An underwater inspection vehicle stands on two flat flanks that lean in 24° and carry its frame and thrusters in sea water with cross currents; four are needed a year. From the middle of the lower edge (x aft, s up the outer face, mm), M6 bolts pass at (−75, 144), (21, 144) and (90, 173), 8 mm dowels at (−75, 168) and (21, 168), 8 mm pegs at (68, 173) and (112, 173), M5 bolts at (−172, 73) and (172, 58), level 32 mm tubes at (−172, 115) and (172, 100), and 3.5 mm clip screws at (−141, 60), (139, 46), (134, 170), (−100, 109), (0, 109), (100, 109) and (80, 139); a 70 mm foot bears at (90, 163). Three 4.5 mm leads, with fittings on both ends, cross inward at (−159, 48), (158, 34) and (156, 173), heading 55°, 125° and 210° from aft, and hauling puts 310 N upward on the bolt at (21, 144).

The plate lives in sea water and should cost the vehicle no lift, so it is 12 mm HDPE, which just floats and can't corrode. A router cuts it flat in one setup. The M6 bolt under the 310 N haul bears with 310 / (6 x 12) = 4.3 MPa, which HDPE carries easily.

A level tube crosses the leaning plate at a slant. It needs 32 / cos 24° + 12 x tan 24° = 40.4 mm up the plate, so each tube slot is 41 x 33 mm.

The leads can't be threaded through closed holes with their fittings on. They get 6 mm notches that open at the plate's edge. Seven 2.8 mm pilot holes take the clip screws.

A 200 x 64 mm window low in the plate, where nothing is fastened, lets cross currents through. The outline, 404 x 205 mm, leaves 13 mm outside the tube slots and 7 mm above the round foot. Its corners are rounded.

The model, in build123d:

```python
"""Side plate."""

from math import cos, radians, sin
from build123d import *

SIDES = (-1, 1)  # ahead, aft; the nose points to -x
CLEAR = {3: 3.4, 4: 4.5, 5: 5.5, 6: 6.6}  # ISO 273 clearance holes
PRINT_PLAY = 0.6  # on the diameter of the holes for the pegs, which are printed
LEAN = 24
PLATE_T = 12
PLATE_HALF, SKID_HALF, RIDGE_HALF = 202, 142, 125
CHIN_S, NOSE_S, PLATE_H = 42, 156, 205
BROW_X, BROW_S = 175, 178
WINDOW_L, WINDOW_H, WINDOW_S, WINDOW_R = 200, 64, 62, 5
PLATE_CORNER, BROW_CORNER = 15, 40
TUBE_SLOT = (41, 33)
LIFT_X, FRONT_Z, REAR_Z = 172, 110, 96
DRIVE_X, DRIVE_S = 90, 173
STAND_OFF = 62
CLAMP_L = 56
LUG_DROP = 42
PEG_D = 8
PEG_X = 22
ARCH_X = (-75, 21)
FOOT_BOLT_S = 144
DOWEL_D = 8
DOWEL_S = 168
DOWEL_FIT = 0.1
LEAD_D = 4.5
LOOM_D = 10.4
POD_GLAND_L = 22
LEAD_REACH = 16
P_CLIP_T = 1
P_CLIP_ARM = 5
P_CLIP_PILOT = 2.8
NOTCH_W, NOTCH_L, NOTCH_END, NOTCH_CLIP = 6, 48, 12, 21  # the last two from where the lead turns onto the inner face
NOTCH_HEADINGS, NOTCH_RUNS = (55, 125, 210), (22, 24, 0)  # front lift, rear lift, drive
RUN_S, RUN_CLIP_X = 101, (-100, 0, 100)  # the front leads run aft over the window
LOOM_S = 150
LOOM_CLIP_X = 80
SIN = sin(radians(LEAN))
COS = cos(radians(LEAN))
SKID_Z = PLATE_T * SIN


def plate_s(z, out=0):
    """How far up the plate height z lies, at a distance out from its outer face."""
    return (z - SKID_Z - out * SIN) / COS


def lead_notch(x, s, heading, run):
    """A frame in the flat of a side plate, where a lead that comes from over x, s turns onto the inner face; its x points along the lead."""
    return Pos(x, s) * Rot(Z=heading) * Pos(X=run)


def clip_screw(d):
    """From the foot of a P-clip's loop to its screw."""
    return Pos(Y=d / 2 + P_CLIP_T + P_CLIP_ARM)


CROSSINGS = ((-LIFT_X, FRONT_Z), (LIFT_X, REAR_Z))
PLATE_OUTLINE = [(-SKID_HALF, 0), (SKID_HALF, 0), (PLATE_HALF, CHIN_S), (PLATE_HALF, NOSE_S), (BROW_X, BROW_S), (RIDGE_HALF, PLATE_H),
                 (-RIDGE_HALF / 2, PLATE_H), (-BROW_X, BROW_S), (-PLATE_HALF, NOSE_S), (-PLATE_HALF, CHIN_S)]
PLATE_SLOTS = [(x, plate_s(z, -PLATE_T / 2)) for x, z in CROSSINGS]
PLATE_HOLES = {CLEAR[6]: [(x, FOOT_BOLT_S) for x in ARCH_X] + [(DRIVE_X, DRIVE_S)], CLEAR[5]: [(x, plate_s(z) - LUG_DROP) for x, z in CROSSINGS],
               DOWEL_D + DOWEL_FIT: [(x, DOWEL_S) for x in ARCH_X], PEG_D + PRINT_PLAY: [(DRIVE_X + way * PEG_X, DRIVE_S) for way in SIDES]}
LEAD_TURN = CLAMP_L / 2 + POD_GLAND_L + LEAD_REACH  # from the middle of a clamp
LEAD_TURNS = [(x, plate_s(z) - STAND_OFF * SIN - LEAD_TURN * COS) for x, z in CROSSINGS] + [(DRIVE_X + LEAD_TURN, DRIVE_S)]
NOTCHES = [lead_notch(*at, heading, run) for at, heading, run in zip(LEAD_TURNS, NOTCH_HEADINGS, NOTCH_RUNS)]
LEAD_CLIPS = [notch * Pos(X=NOTCH_CLIP) * Rot(Z=turn) for notch, turn in zip(NOTCHES, (180, 0, 180))] + [Pos(x, RUN_S) for x in RUN_CLIP_X]
LOOM_CLIP = Pos(LOOM_CLIP_X, LOOM_S) * Rot(Z=180)
PLATE_PILOTS = [tuple((at * clip_screw(d)).position)[:2] for d, clips in ((LEAD_D, LEAD_CLIPS), (LOOM_D, [LOOM_CLIP])) for at in clips]


def plate_outline():
    with BuildSketch(mode=Mode.PRIVATE) as outline:
        Polygon(*PLATE_OUTLINE, align=None)
        fillet(vertices().filter_by_position(Axis.Y, 0, CHIN_S + 1) + vertices().group_by(Axis.Y)[-1], PLATE_CORNER)
        fillet(vertices().filter_by_position(Axis.Y, NOSE_S - 1, BROW_S + 1), BROW_CORNER)
    return outline.sketch


def notch_outlines():
    with BuildSketch(mode=Mode.PRIVATE) as slots:
        with Locations(*[notch * Pos(X=NOTCH_END - NOTCH_L / 2) for notch in NOTCHES]):
            SlotOverall(NOTCH_L, NOTCH_W)
    return slots.sketch


with BuildPart() as plate:
    with BuildSketch():
        add(plate_outline())
        add(notch_outlines(), mode=Mode.SUBTRACT)
        with Locations((0, WINDOW_S)):
            RectangleRounded(WINDOW_L, WINDOW_H, WINDOW_R, mode=Mode.SUBTRACT)
        with Locations(*PLATE_SLOTS):
            SlotOverall(*TUBE_SLOT, rotation=90, mode=Mode.SUBTRACT)
    extrude(amount=PLATE_T)
    for d, places in PLATE_HOLES.items():
        with Locations(*places):
            Hole(d / 2)
    with Locations(*PLATE_PILOTS):
        Hole(P_CLIP_PILOT / 2)

result = plate.part
```
